At the bottom of each cutter motor on a mower, a shield closes the housing and holds the lower spindle bearing. The joint with the housing is the datum plane. The housing is 90 mm outside, with a 70 mm bore and four M4 threads on an 80 mm circle. The bearing, a 6002 (32 mm outside, 9 mm wide), lies from 5 mm below to 4 mm above the joint and is pressed down with 60 N. Windings begin 9 mm above. A 20 mm hub turns through the shield at 3,000 rpm, and its flange runs 12 mm below the joint. Two 3 mm guards are clamped under the shield by the same screws.

A root can push the rim sideways with 620 N. Wet grass and sand surround it. Three a mower make 600 a year.

The shield must centre a fast spindle and take a blow, in 12 mm of height that it shares with the guards. I turn it from a 6061-T6 slug, which gives true round seats, and anodise it against wet grass.

The flange is 90 mm across and 8 mm thick. With the 3 mm guards below, 1 mm stays free above the turning flange. A 69.96 mm pilot, 4 mm high, fits the housing's bore. It centres the bearing and takes the root's push directly: 620 / (70 x 4) = 2.2 MPa, so the screws need not carry it in shear. It ends 5 mm short of the windings.

The bearing seat is 32.02 mm, so the bearing slides in by hand, and a 3 mm floor carries the 60 N preload. The bore in that floor is 22 mm, 1 mm clear of the hub all round, which keeps long grass away from the bearing. Four 4.5 mm holes let one set of screws hold guards and shield together.

The model, in CadQuery:

```python
"""Cutter shield. z runs upward along the spindle's axis, and the joint with the housing lies at z = 128."""

import cadquery as cq

H7 = 0.01
CAN_D = 90
SHIELD_FOOT = 120
CUTTER_SHIELD = [
    (11, SHIELD_FOOT),
    (CAN_D / 2 - 0.5, SHIELD_FOOT),
    (CAN_D / 2, SHIELD_FOOT + 0.5),
    (CAN_D / 2, 128),
    (34.98, 128),
    (34.98, 132 - 0.5),
    (34.98 - 0.5, 132),
    (16 + H7 + 0.5, 132),
    (16 + H7, 132 - 0.5),
    (16 + H7, 123),
    (11, 123),
]

shield = cq.Workplane("XZ").polyline(CUTTER_SHIELD).close().revolve(360, (0, 0, 0), (0, 1, 0))
screws = (
    cq.Workplane("XY", origin=(0, 0, SHIELD_FOOT))
    .polarArray(80 / 2, 45, 360, 4)
    .circle(4.5 / 2)
    .extrude(8)
)

result = shield.cut(screws)
```
